A prosthetic hand hangs from its forearm on one bearing face in the wrist. This part is that face.
- It sits in an aluminium ring, in a recess 43.5 mm across and 0.8 mm deep. Beyond the recess the ring's bore is 38 mm.
- An anodised aluminium disc, 43 mm across, turns against it. The disc's face lies 0.3 mm outside the recess's open face, and its 34.6 mm hub passes through.
- End play: about 0.1 mm.
- Load: 216 N along the axis, standing. The wrist is turned by hand, up to 92° each way.
- No regular greasing; some sweat and dust.
- 150 a year.

Two aluminium faces would scrape each other, so a plastic goes between them. Acetal slides dry on aluminium and takes up little water. At 150 a year I turn it from bored bar and part it off; a mould wouldn't pay.

It is 1 mm thick, so it stands 0.2 mm out of the recess and leaves the 0.1 mm of end play. The outside is 43.58 mm, a press fit of 0.08 mm, with a 0.2 mm chamfer on the edge that goes in first. The 36 mm bore clears the hub by 0.7 mm all round. The disc bears between 36 and 43 mm, on 434 mm², so 216 N gives 0.5 MPa. Even if only the part backed by the ring carries, it is 0.7 MPa, which is little for acetal.

The part in CadQuery (millimetres):

```python
"""Thrust washer."""

import cadquery as cq

PIN_CHAMFER = 0.2
WASHER_BORE = 43.5
WRIST_BUSH_PRESS = 0.08
WASHER_OD = WASHER_BORE + WRIST_BUSH_PRESS
WASHER_ID = 36
WASHER_T = 1
profile = [(WASHER_ID, 0), (WASHER_OD, 0), (WASHER_OD, WASHER_T - PIN_CHAMFER), (WASHER_OD - 2 * PIN_CHAMFER, WASHER_T), (WASHER_ID, WASHER_T)]

result = (
    cq.Workplane("XZ")
    .polyline([(d / 2, z) for d, z in profile])
    .close()
    .revolve(360, (0, 0, 0), (0, 1, 0))
)
```
